Please design the front frame of our built-in gas oven, 4,000 a year. It joins cavity, casing and hinges round a mouth at 250 °C. Sizes are from its centreline, lower edge and front face. The screws named below are ST3.5 sheet-metal screws.

- Cavity behind: 464 x 332 inside, centre 210 up. A 461 wide rack passes through.
- Door seal: 4 mm stud holes on a 494 x 350 rectangle about that centre, at 0 and ±128 up the sides, ±65 and ±195 along top and bottom. The seal's outer edge is 28.5 up.
- Hinges need clear passages at ±(259 to 270) from 0 to 91 up, ±(256 to 268) from 110 to 234, and ±(256 to 271) from 191 to 211. Each puts 37 N m into a receiver behind.
- Side panels at ±285: screws 11 back, at 9, 147 and 412 up.
- Front posts: screws at ±277.5, 10 and 442 up.
- Deck: lies 436 up, screws at ±120, 11 back. Cooling air leaves above it.
- Burner air: 2,000 mm² below the seal.

The frame has to be one flat face with many openings, and it lives beside the fire. I use 0.8 mm enamelling steel DC04EK, punched on the turret, flanged on the brake, and enamelled after it is welded to the cavity.

The mouth is 463 x 326 mm with 28 mm corners. That lets the 461 mm rack through and still covers the cavity's edges. Below the seal only a narrow strip is left, so the burner's air comes through one row of 33 holes of 10 mm: 2,590 mm². At 14 mm pitch they keep webs of 4 mm.

Side flanges 20 mm deep take the panels' screws. The top is cut away between the posts for the cooling air, and a flange turned back there carries the deck. Thin sheet holds few threads, so the screw holes are drawn into collars 0.9 mm high; they stay free of enamel. The lowest hinge passages run out through the bottom edge.

The model, in CadQuery:

```python
"""Front frame. Its lower edge is at z = 68, its front face at y = 0, and y runs to the back."""

import cadquery as cq

SIDES = (-1, 1)
SHEET = 0.8
PILOT = 2.7
COLLAR = 0.9
HALF = 285
BOTTOM = 68
DECK_Z = 504
FRAME_FLANGE = 20
FRAME_SEAM = 11
FRAME_HALF = 272
FRAME_TOP = 520
POST_SCREW_X = 277.5
POST_SCREW_Z = 216
POST_Z = (BOTTOM + FRAME_TOP) / 2
FRAME_SCREW_Z = (77, 215, 480)
DECK_SCREWS = [(s * 120, FRAME_SEAM) for s in SIDES]
MID_Z = 278
LAP = 14
OPEN_W, OPEN_H, OPEN_R = 463, 326, 28
SEAL_W = 494
SEAL_H = 350
STUD_X = (-195, -65, 65, 195)
STUD_Z = (-128, 0, 128)
SEAL_STUDS = [(s * SEAL_W / 2, z) for s in SIDES for z in STUD_Z] + [(x, s * SEAL_H / 2) for s in SIDES for x in STUD_X]
ARM_X = 263
A = (-38, 245)
FRAME_SLOTS = {"foot and horn": (4, 7.2, BOTTOM, 2 * 91, 0), "arm and rocker": (7, 5, A[1] - 5, 124, 1), "their pin": (7, 8, A[1] + 24, 20, 1)}


def block(x, y, z):
    """A box between pairs of coordinates."""
    return cq.Workplane("XY", origin=(x[0], y[0], z[0])).box(x[1] - x[0], y[1] - y[0], z[1] - z[0], centered=False)


def pierce(points, w, h=None, r=0):
    """Cutter for holes of diameter w, or windows w x h, through the front sheet."""
    cut = cq.Workplane("XZ", origin=(0, -1, 0)).pushPoints(points)
    if h is None:
        return cut.circle(w / 2).extrude(-FRAME_FLANGE)
    cut = cut.rect(w, h).extrude(-FRAME_FLANGE)
    return cut.edges("|Y").fillet(r) if r else cut


def collars(body, plane, origin, points, side, t=SHEET, d=PILOT):
    """Draws screw holes out into collars, on that side of the sheet."""
    face = cq.Workplane(plane, origin=origin)
    rings = face.pushPoints(points).circle((d + t) / 2).extrude(side * COLLAR)
    holes = face.workplane(offset=-2).pushPoints(points).circle(d / 2).extrude(4)
    return body.union(rings).cut(holes)


# front sheet with its side flanges
inside = (
    block((SHEET - HALF, HALF - SHEET), (SHEET, FRAME_FLANGE), (BOTTOM, FRAME_TOP))
    .edges("|Z and <Y").fillet(SHEET)
)
frame = (
    block((-HALF, HALF), (0, FRAME_FLANGE), (BOTTOM, FRAME_TOP))
    .edges("|Z and <Y").fillet(2 * SHEET)
    .cut(inside)
)
frame = frame.cut(block((-FRAME_HALF, FRAME_HALF), (0, SHEET), (DECK_Z - 3, FRAME_TOP)))  # cooling air leaves here

# deck flange, turned back from the front sheet
lip_x = (2 - FRAME_HALF, FRAME_HALF - 2)
under = (
    block(lip_x, (SHEET, FRAME_FLANGE), (DECK_Z - LAP, DECK_Z - SHEET))
    .edges("|X and <Y and >Z").fillet(SHEET)
)
lip = (
    block(lip_x, (0, FRAME_FLANGE), (DECK_Z - LAP, DECK_Z))
    .edges("|X and <Y and >Z").fillet(2 * SHEET)
    .cut(under)
)
frame = frame.union(lip)

frame = frame.cut(pierce([(0, MID_Z)], OPEN_W, OPEN_H, OPEN_R))
frame = frame.cut(pierce([(x, BOTTOM + 16) for x in range(-224, 225, 14)], 10))  # air for the burner
for inner, outer, z, high, r in FRAME_SLOTS.values():
    frame = frame.cut(pierce([(s * (ARM_X + (outer - inner) / 2), z) for s in SIDES], inner + outer, high, r))
frame = frame.cut(pierce([(x, MID_Z + z) for x, z in SEAL_STUDS], 4))

post_screws = [(s * POST_SCREW_X, POST_Z + k * POST_SCREW_Z) for s in SIDES for k in SIDES]
frame = collars(frame, "XZ", (0, SHEET, 0), post_screws, -1)
frame = collars(frame, "XY", (0, 0, DECK_Z - SHEET), DECK_SCREWS, -1)
for s in SIDES:
    frame = collars(frame, "YZ", (s * (HALF - SHEET), 0, 0), [(FRAME_SEAM, z) for z in FRAME_SCREW_Z], -s)

result = frame
```
